Two of these hold a belt-drive motor to its case, one on each side of the belt, and draw it along to tighten the belt. Positions are from the motor's axis: along the drive, and across.
- The motor's M5 screws come through slots in the case's ceiling at ±31.8 mm along and 31.8 mm across, and end in this part, under the ceiling.
- An M4 x 25 jack screw comes lengthwise through the case's end wall, 38 mm across and 4.5 mm below the ceiling. The wall's inner face is 42.7 mm along and its outer face 52.7 mm.
- Room: the side wall is 43 mm across, and the belt comes out to 25 mm. At the other end there is 42.3 mm along. Where the side wall meets the two ends, the corners are rounded to a radius of 5.5 mm.
- The motor moves 2 mm each way.
- The belt pulls with 500 N at peak torque.
- The same part should serve both sides. 480 a year.

At 480 a year I wanted a piece that needs a saw and a drill and nothing else. It needs a milling cut as well, because bright flat bar is stocked in 15 x 10 mm and not in 15 x 9. The bar, in S235, is cut to length, milled to 9 mm on one broad side, drilled, tapped and blackened.

The 15 mm width fits between belt and wall. It leaves 0.7 mm at the wall, so the bar cannot turn while the screws are tightened, and about 2 mm at the belt. The length of 72 mm leaves some 6 mm at each end for the 2 mm of adjustment. The rounded corners set it: with the motor moved 2 mm away from the end wall, the outer corner of a 75 mm bar just meets the rounding. At 72 mm there is 0.5 mm left there, the jack screw still has 6 mm of thread or more, and 1.7 mm of steel remains between each M5 thread and the bar's end.

The M5 threads run right through the 9 mm. The jack screw's M4 thread enters the end and is 13 mm deep, so it passes beside one of the M5 holes. The two lie on opposite sides of the bar's middle, with 1.7 mm of steel between them.

The jack thread is also at half thickness. Turned over, the bar fits the other side of the motor, so there is no left and right.

CAD program (build123d, mm):

```python
"""Nut bar. Takes two of the motor's screws; a jack screw draws it along to tighten the belt.
The origin is the bar's middle, 34.8 across from the motor's axis; x runs along toward the jack screw's head, y across toward the side wall."""

import math
from build123d import *

PITCH = {3: 0.5, 4: 0.7, 5: 0.8, 6: 1, 8: 1.25, 12: 1.75}
TAP_DRILL = {3: 2.5, 4: 3.3, 5: 4.2, 6: 5, 8: 6.8, 12: 10.2}
DRILL_POINT = 140
JACK_TAP = 13
MOTOR_CIRCLE = 90
BAR_L, BAR_W, BAR_T, BAR_Y, JACK_Y = 72, 15, 9, 27.3, 38  # nut bars under the motor; their length clears the case's rounded corners


def turned(x, y, angle):
    c, s = math.cos(math.radians(angle)), math.sin(math.radians(angle))
    return x * c - y * s, x * s + y * c


def on_circle(d, angles, x=0):
    return [(x + turned(d / 2, 0, a)[0], turned(d / 2, 0, a)[1]) for a in angles]


MOTOR_SCREWS = on_circle(MOTOR_CIRCLE, (45, 135, 225, 315))
BAR_HOLES = [(x, y - BAR_Y - BAR_W / 2) for x, y in MOTOR_SCREWS[:2]]
BAR_JACK_Y = JACK_Y - BAR_Y - BAR_W / 2


def tapped_hole(size, depth):
    """What a blind thread takes out, down from the workplane, on a drilled core that ends in the drill's point."""
    core, core_depth = TAP_DRILL[size], depth + 2 * PITCH[size]
    tip = core_depth + core / 2 / math.tan(math.radians(DRILL_POINT / 2))
    corners = [(0, 0), (size / 2, 0), (size / 2, depth), (core / 2, depth), (core / 2, core_depth), (0, tip)]
    return Solid.revolve(Face(Wire.make_polygon([(r, 0, -z) for r, z in corners])), 360, Axis.Z)


with BuildPart() as bar:
    Box(BAR_L, BAR_W, BAR_T)
    with Locations(*BAR_HOLES):  # M5
        Hole(5 / 2)
    with Locations(Pos(BAR_L / 2, BAR_JACK_Y, 0) * Rot(0, 90, 0)):
        add(tapped_hole(4, JACK_TAP), mode=Mode.SUBTRACT)

result = bar.part
```
